- Smooth underside of a floor robot, over the ribbed, open-cored chassis.
- Datum: robot's middle, floor; front is -y.
- Chassis belly at z 10. Round it the chassis climbs outward at 30 degrees from a line 35 inside the robot's outline (330 rounded square, sides R320, corners R130). Nothing may hang below z 8.
- Fixing points: (±53, -109), (±96, 20), (±41, 39), each in a chassis pocket 10 across and 3.6 deep.
- Keep open: battery door (about 139 × 43 at y -78.5, with lugs at (±76, -88)); roller bay x -83 to 89, y -47 to 10, with finger bays behind it at x -61 and 59.5; wheels from x ±107, behind y -63; caster 39 across at (0, -122); brush hubs at (±108, -101); charging pads at (±32, -113.5), on chassis plinths 15.5 wide that reach down to z 8 and run from y -103.7 forward to the slope, with a gate stud 6 across and as low at (18.5, -107.5); all behind y 50.
- Slides over 15 mm sills; wet grit.
- 200,000 a year.

A sill is the real test of this piece: any step or screw head on the underside would catch it. The plate fills the 2 mm between belly and lowest plane. Its outer edge slopes at the chassis' own 30 degrees and lies 0.3 behind that slope, so the sill slides from one to the other.

The six screws sit in cups, 9.1 across, that reach up into the chassis pockets, so their heads lie above the surface that slides.

Cover and chassis are two large mouldings that shrink differently, and the outer screws are 192 apart. The cups therefore have 0.45 of room all round, and the screw holes are 3.7 for 2.9 screws.

The openings leave 0.5 round the battery door and clear the roller bay and the brush hubs, so that door, roller guard and brushes come off with the cover in place.

The charging pads' opening runs back to y -98.4, into the door's. If it ended just behind the pads, at y -103.4, a strip of plate would be left between the two, 80 long, 2 thick and 3 wide, and only 1.8 wide behind the caster: a pull of 5 N at its middle would bend it for good, and it would then hang in the sill's way. The screws at (±53, -109) hold the plate on either side, and on it a sill crosses the 3.8 between the pads' plinths and the door.

ABS, injection moulded, gives openings, cups and sloping edge in one shot from two mould halves.

CAD program (build123d, mm):

```python
"""Bottom cover. Its edge slopes with the chassis' ramp and lies just behind it, so that a sill meets no step."""

import math
from build123d import *

WALL = 2
DRAFT = 0.6
HALF, SIDE_R, CORNER_R = 165, 320, 130
CORNER_AT = (HALF - SIDE_R + math.sqrt(2 * (SIDE_R - CORNER_R) ** 2 - (SIDE_R - HALF) ** 2)) / 2
SOLE = 8
BELLY = 10
SHELF = 22
RIM_INSET = 14
COVER_STEP = (104.5, -21)
COVER_Y = (-65, 50)
COVER_WALL = 2.4
ROLLER_Y = -18
HOOD_R = 20.6
HOOD_X = (-82, 76)
CLIP_X = (-61, 59.5)
CLIP_W = 12
CATCH_REACH = 9.4
BRUSH_AT = (108, -101)
CASTER_Y = -122
CASTER_WELL_R = 19.5
PACK_Y = -78.5
PACK_SIZE = (134, 38, 19)
DOOR_SCREW = (76, -88)
SOLE_SCREWS = [(53, -109), (96, 20), (41, 39)]
CUP_D = 9.1
CUP_CLEAR = 3.7
PAD_AT = (32, -113.5)
PAD_SIZE = (14, 16)
SIDES = (1, -1)
CUT, KEEP = Mode.SUBTRACT, Mode.INTERSECT


def both(places):
    return [(s * x, y) for x, y in places for s in SIDES]


def polar(r, angle, centre=(0, 0)):
    return centre[0] + r * math.cos(math.radians(angle)), centre[1] + r * math.sin(math.radians(angle))


def plan_arcs():
    """Centre, radius, start and sweep of the plan's eight arcs."""
    a = math.degrees(math.asin(CORNER_AT / (SIDE_R - CORNER_R)))
    for turn in range(0, 360, 90):
        yield polar(HALF - SIDE_R, turn), SIDE_R, turn - a, 2 * a
        yield polar(CORNER_AT * math.sqrt(2), turn + 45), CORNER_R, turn + a, 90 - 2 * a


def plan(inset):
    with BuildSketch() as sketch:
        with BuildLine():
            for centre, r, start, sweep_by in plan_arcs():
                CenterArc(centre, r - inset, start, sweep_by)
        make_face()
    return sketch.sketch


def walled(profile, closed=False):
    """The profile (inset, height, and a radius if that corner is round) revolved round each arc of the plan: a ring if closed, else a full body."""
    faces = [] if closed else [plan(i).face().moved(Pos(Z=z)) for i, z in (profile[0], profile[-1])]
    for centre, r, start, sweep_by in plan_arcs():
        points = [(*polar(r - i, start, centre), z) for i, z, *_ in profile]
        outline = Wire.make_polygon(points, close=closed)
        for point, corner in zip(points, profile):
            if len(corner) > 2:
                outline = outline.fillet_2d(corner[2], outline.vertices().sort_by_distance(point)[:1])
        faces += [Face.revolve(edge, sweep_by, Axis((*centre, 0), (0, 0, 1))) for edge in outline.edges()]
    return Solid(Shell(faces)).fix().clean()


def oblong(x0, x1, y0, y1, r=0.0):
    with BuildSketch() as sketch:
        with Locations(((x0 + x1) / 2, (y0 + y1) / 2)):
            RectangleRounded(abs(x1 - x0), abs(y1 - y0), r) if r else Rectangle(abs(x1 - x0), abs(y1 - y0))
    return sketch.sketch


def link(p, rp, q, rq):
    """Two circles and the tangents between them."""
    way = math.degrees(math.atan2(q[1] - p[1], q[0] - p[0]))
    a = math.degrees(math.acos((rp - rq) / math.dist(p, q)))
    with BuildSketch() as sketch:
        with BuildLine():
            CenterArc(p, rp, way + a, 360 - 2 * a)
            CenterArc(q, rq, way - a, 2 * a)
            for s in SIDES:
                Line(polar(rp, way + s * a, p), polar(rq, way + s * a, q))
        make_face()
    return sketch.sketch


def merged(shapes, less=(), within=None):
    with BuildSketch() as sketch:
        for shape in shapes:
            add(shape)
        for shape in less:
            add(shape, mode=CUT)
        if within:
            add(within, mode=KEEP)
    return sketch.sketch


def disc(at, d):
    with BuildSketch() as sketch:
        with Locations(at):
            Circle(d / 2)
    return sketch.sketch


def prisms(sketches, z0, z1, draft=DRAFT, on=Plane.XY, r=0.0):
    """Sketches extruded from z0 to z1, narrowing toward z1 by the draft; r rounds the edges of that end."""
    solids = []
    for sketch in sketches if isinstance(sketches, list) else [sketches]:
        for face in sketch.faces():
            solid = Solid.extrude(face.moved(Pos(Z=z0)), (0, 0, z1 - z0))
            if draft:
                sides = [f for f in solid.faces() if abs(f.normal_at().Z) < 0.01]
                solid = solid.draft(sides, Plane((0, 0, z0), z_dir=(0, 0, z1 - z0)), draft)
            if r:
                solid = solid.fillet(r, solid.edges().group_by(Axis.Z)[-1 if z1 > z0 else 0])
            solids.append(solid.moved(on.location))
    return solids


def pad(sketches, z0, z1, draft=DRAFT, mode=Mode.ADD, on=Plane.XY, r=0.0):
    add(prisms(sketches, z0, z1, draft, on, r), mode=mode)


def pocket(sketches, z0, z1, draft=DRAFT, on=Plane.XY, r=0.0):
    pad(sketches, z0, z1, draft, CUT, on, r)


def cones(places, d, z0, z1, draft=DRAFT, on=Plane.XY, r=0.0):
    """Round posts from their root z0 to their tip z1, where they are d across."""
    root = d + 2 * abs(z1 - z0) * math.tan(math.radians(draft))
    return prisms([disc(at, root) for at in places], z0, z1, draft, on, r)


def posts(places, d, z0, z1, draft=DRAFT, mode=Mode.ADD, on=Plane.XY, r=0.0):
    add(cones(places, d, z0, z1, draft, on, r), mode=mode)


def holes(places, d, z0, z1, draft=0.0, on=Plane.XY):
    posts(places, d, z0, z1, draft, CUT, on)


BELT_COVER_X = HOOD_X[1] + 12.4
HOOD_Y = [ROLLER_Y + s * (HOOD_R + WALL) for s in (-1, 1)]
PACK_BAY = (-PACK_SIZE[0] / 2 - 0.4, PACK_SIZE[0] / 2 + 0.4, PACK_Y - PACK_SIZE[1] / 2 - 0.4, PACK_Y + PACK_SIZE[1] / 2 + 0.4)
CUP_TOP = 13.6
TRAY_INSET = 35
TRAY_REAR = COVER_Y[1] + 0.3
RAMP = (TRAY_INSET - RIM_INSET) / (SHELF - BELLY)  # the underside climbs to the rim at 30 degrees
ROLLER_BAY = (HOOD_X[0] - 1, BELT_COVER_X + 0.8, HOOD_Y[0] - 6.5, HOOD_Y[1] + 5)
HUBS = both([BRUSH_AT])


def flipped(sketch):
    return [sketch, -sketch.mirror(Plane.YZ).face()]


def widened(box, by, r):
    return oblong(box[0] - by, box[1] + by, box[2] - by, box[3] + by, r)


def ramp(z, within=0.0):
    """A point (inset, height) of the ramp, or so far behind it."""
    return TRAY_INSET + (BELLY - z) * RAMP + within, z


def finger_bays(more):
    """A finger reaches the guard's latches through these."""
    return [oblong(x - CLIP_W / 2 - 0.8 - more, x + CLIP_W / 2 + 0.8 + more, HOOD_Y[1], HOOD_Y[1] + CATCH_REACH + 5 + more, 2) for x in CLIP_X]


def screw_cups(places):
    """Cups that sink a cover's screws into the chassis."""
    posts(places, CUP_D, BELLY - 0.5, CUP_TOP)
    holes(places, 6.3, SOLE, CUP_TOP - 1.8, DRAFT)
    holes(places, CUP_CLEAR, SOLE, CUP_TOP)


def door_plan(more):
    return merged([widened(PACK_BAY, 2 + more, 3 + more), *[link(at, 5.6 + more, (at[0] / 2, at[1]), 5.6 + more) for at in both([DOOR_SCREW])]])


pads = oblong(-PAD_AT[0] - PAD_SIZE[0] / 2 - 1.05, PAD_AT[0] + PAD_SIZE[0] / 2 + 1.05, -170, PAD_AT[1] + PAD_SIZE[1] / 2 + 7.1, 1.8)  # runs into the door's opening, so that no weak strip is left between them
openings = [door_plan(0.5), widened(ROLLER_BAY, 0.2, 2), *finger_bays(0.2), *flipped(oblong(COVER_STEP[0] + COVER_WALL, 170, COVER_Y[0] + COVER_WALL, 60)), pads,
            disc((0, CASTER_Y), 2 * CASTER_WELL_R + 0.6), *[link(at, 14, (1.2 * at[0], 1.2 * at[1]), 14) for at in HUBS], oblong(-170, 170, TRAY_REAR, 180)]
edge = ramp(BELLY - 0.5, 0.3)
with BuildPart() as cover:
    add(walled([ramp(SOLE, 0.3), edge, (edge[0], BELLY)]))
    pocket(merged(openings), SOLE, BELLY, 0)
    screw_cups(both(SOLE_SCREWS))

result = cover.part
```
